Needed 2,000 times a year, this is the rear half of a robot's touch-screen head, and it passes a guest's push of up to 50 N into a steel plate inside. All positions run from the middle of its joint with the front bezel, which is 370 x 268 mm with 34 mm corners and has screw bosses at (±160, ±116) and (±175, 0) that end 9 mm behind the joint. The plate has four holes 280 x 56 mm apart, centred 21 mm below the middle, and its rear face lies 39 mm behind the joint; a 60 x 26 mm neck enters square from behind at the same centre. A collar round the neck covers its opening from outside; its two 2.2 mm screws come from inside, 36 mm to each side of that centre. The display's back is 2 mm behind the joint, a 22 mm push button 40 mm above the middle needs 28 mm of depth, and two speakers of 74 x 42 x 14 mm sit 41 mm to each side, 102 mm below.

A plain back 15 mm behind the joint would leave 10.5 mm behind the display, too little for the 28 mm button. Making the whole back deep would look heavy. So the back stays thin and a hump of 332 x 140 mm rises 38 mm from it, over plate, neck and button. A lower chin, 224 mm wide and 20 mm high, takes the speakers behind 129 holes of 3 mm.

It is injection moulded in ABS with 2.5 mm walls. All flanks narrow rearward by 1.5 degrees, so the mould opens without slides.

Four bosses, 11.5 mm long, stand inside the hump and take the plate's screws. Ribs tie them to the hump's walls, so a push doesn't bend the bosses alone. Six sunk holes take the bezel's screws from behind, which keeps the screen's side clean. The neck's opening is 61 x 28 mm, just clear of the tube.

The part in CadQuery (millimetres):

```python
"""Head shell. z = 0 is the outside of the thin back, 15 mm behind the joint with the bezel; z points rearward and y up."""

import math
import cadquery as cq

wall = 3
draft = 1.5
cove = wall / 2  # radius of the inside corners between a moulding's walls
pilot = {2.2: 1.7, 2.9: 2.3, 3.5: 2.8}  # for thread-forming screws
button_d = 22
button_key = (3.2, 12.95)
neck_r = 12
collar_screw_x = 36
neck_hole = (61, 28)
head = (370, 268)
head_r = 34
head_wall = 2.5
head_seam = -15
hump, hump_r, hump_h, hump_blend = (332, 140), 22, 38, 5
chin_w, chin_h, chin_holes, chin_pitch, chin_y = 224, 20, (22, 6), 7, -102
head_screws = [(160, 116), (175, 0), (160, -116)]
head_neck_y, head_button_y = -21, 40
head_plate_y = -21
head_plate_z = 24
head_plate_screws = (280, 56)
SIDES = (-1, 1)


def tan(angle):
    return math.tan(math.radians(angle))


def both(points):
    """Each point on the left and on the right."""
    return [(side * x, *rest) for x, *rest in points for side in SIDES]


def corners(length, width, x=0, y=0):
    return [(x + i * length / 2, y + k * width / 2) for i in SIDES for k in SIDES]


def rounded(length, width, r):
    """A rectangle with rounded corners."""
    return cq.Sketch().rect(length, width).vertices().fillet(r)


def peg(d, z0, z1, taper=draft):
    """A round boss or core pin, d across at z1 and thicker toward z0."""
    points = [(0, z0), (d / 2 + abs(z1 - z0) * tan(taper), z0), (d / 2, z1), (0, z1)]
    return cq.Workplane("XZ").polyline(points).close().revolve(360, (0, 0, 0), (0, 1, 0))


def placed(body, points):
    """A copy of the body at each of the points."""
    shape = body.val()
    return cq.Workplane("XY").pushPoints(points).eachpoint(lambda place: shape.moved(place))


def flanks(size, r, z0, z1, inset):
    """A rounded block that has its size at z0 and narrows by the draft toward z1."""
    levels = []
    for z in (z0, z1):
        less = inset + abs(z - z0) * tan(draft)
        level = rounded(size[0] - 2 * less, size[1] - 2 * less, max(r - less, 0.5))
        levels.append(level.moved(cq.Location(cq.Vector(0, 0, z))))
    return cq.Workplane("XY").placeSketch(*levels).loft(ruled=True)


def rib(length, z0, z1, root=1.8, taper=0.75):
    """A rib along x, with its root at z0."""
    tip = root - 2 * abs(z1 - z0) * tan(taper)
    points = [(-root / 2, z0), (root / 2, z0), (tip / 2, z1), (-tip / 2, z1)]
    return cq.Workplane("YZ").polyline(points).close().extrude(length / 2, both=True)


def button_hole():
    """For a 22 mm switch, with the keyway that keeps it from turning."""
    return (
        cq.Sketch()
        .circle(button_d / 2 + 0.15)
        .push([(0, button_key[1] / 2)])
        .rect(*button_key)
        .clean()
    )


def head_form(inset):
    """The head's rear shell as a solid, or the room that lies so far inside it."""
    chin_l, edge_r = head[1] / 2 - hump[1] / 2 + 20, max(3 - inset, cove)
    form = flanks(head, head_r, head_seam, -inset, inset).faces(">Z").edges().fillet(edge_r)
    raised = flanks(hump, hump_r, -4, hump_h - inset, inset).faces(">Z").edges().fillet(edge_r)
    hump_root = cq.selectors.BoxSelector(
        (-hump[0] / 2, -hump[1] / 2, -inset - 0.1), (hump[0] / 2, hump[1] / 2, -inset + 0.1)
    )
    form = form.union(raised).edges(hump_root).fillet(hump_blend + inset)

    chin = flanks((chin_w, chin_l), 3 + inset, -4, chin_h - inset, inset)
    if inset == head_wall:
        chin = chin.faces(">Z").edges().fillet(cove)
    form = form.union(chin.translate((0, chin_l / 2 - head[1] / 2 + 1, 0)))
    if not inset:
        # the seam where the chin meets the back and the hump's wall
        x, y = chin_w / 2 + 1, -hump[1] / 2
        on_back = cq.selectors.BoxSelector((-x, -head[1] / 2, -2), (x, y, 5))
        on_hump = cq.selectors.BoxSelector((-x, y - 2, -1), (x, y + 2, chin_h + 1))
        form = form.edges(on_back + on_hump).fillet(cove)
    return form


head_screw_points = both(head_screws)
head_plate_points = corners(*head_plate_screws, 0, head_plate_y)
head_seat, head_boss_top, head_cup_d = -4, -6, 6.5

inside = hump_h - head_wall
part = head_form(0).cut(head_form(head_wall))

# screw bosses with sunk seats
part = part.union(placed(peg(head_cup_d + 3.5, -1, head_boss_top), head_screw_points))
part = part.cut(placed(peg(head_cup_d, 1, head_seat), head_screw_points))
part = part.cut(
    cq.Workplane("XY").pushPoints(head_screw_points).circle(3.2 / 2).extrude(100, both=True)
)

foot, tip = inside + 0.5, head_plate_z + 1  # ribs that tie the plate's bosses to the hump's walls
ribs = [
    rib(hump[1], foot, tip, 1.5)
    .rotate((0, 0, 0), (0, 0, 1), 90)
    .translate((side * head_plate_screws[0] / 2, 0, 0))
    for side in SIDES
]
ribs += [
    rib(30, foot, tip, 1.5).translate((x + math.copysign(15, x), y, 0))
    for x, y in head_plate_points
]
mid_wall = head_form(head_wall / 2)
for each in ribs:
    part = part.union(each.intersect(mid_wall))

part = part.union(placed(peg(7, inside + 1, head_plate_z, 1), head_plate_points))
part = part.cut(
    placed(peg(pilot[3.5] - 0.2, head_plate_z - 1, inside + 0.5, 0.6), head_plate_points)
)

# openings for the neck, its collar's screws and the button
neck_plane = cq.Workplane("XY", origin=(0, head_neck_y, inside - 1))
button_plane = cq.Workplane("XY", origin=(0, head_button_y, inside - 1))
part = (
    part.cut(neck_plane.placeSketch(rounded(*neck_hole, neck_r + 0.5)).extrude(head_wall + 2))
    .cut(
        cq.Workplane("XY", origin=(0, head_neck_y, inside - 1))
        .pushPoints(both([(collar_screw_x, 0)]))
        .circle(1.25)
        .extrude(head_wall + 2)
    )
    .cut(button_plane.placeSketch(button_hole()).extrude(head_wall + 2))
)

columns, rows = chin_holes
chin_points = [
    ((i - (columns - k % 2 - 1) / 2) * chin_pitch, chin_y + (k - (rows - 1) / 2) * chin_pitch)
    for k in range(rows)
    for i in range(columns - k % 2)
]
part = part.cut(
    cq.Workplane("XY", origin=(0, 0, chin_h - 4)).pushPoints(chin_points).circle(3 / 2).extrude(8)
)

result = part
```
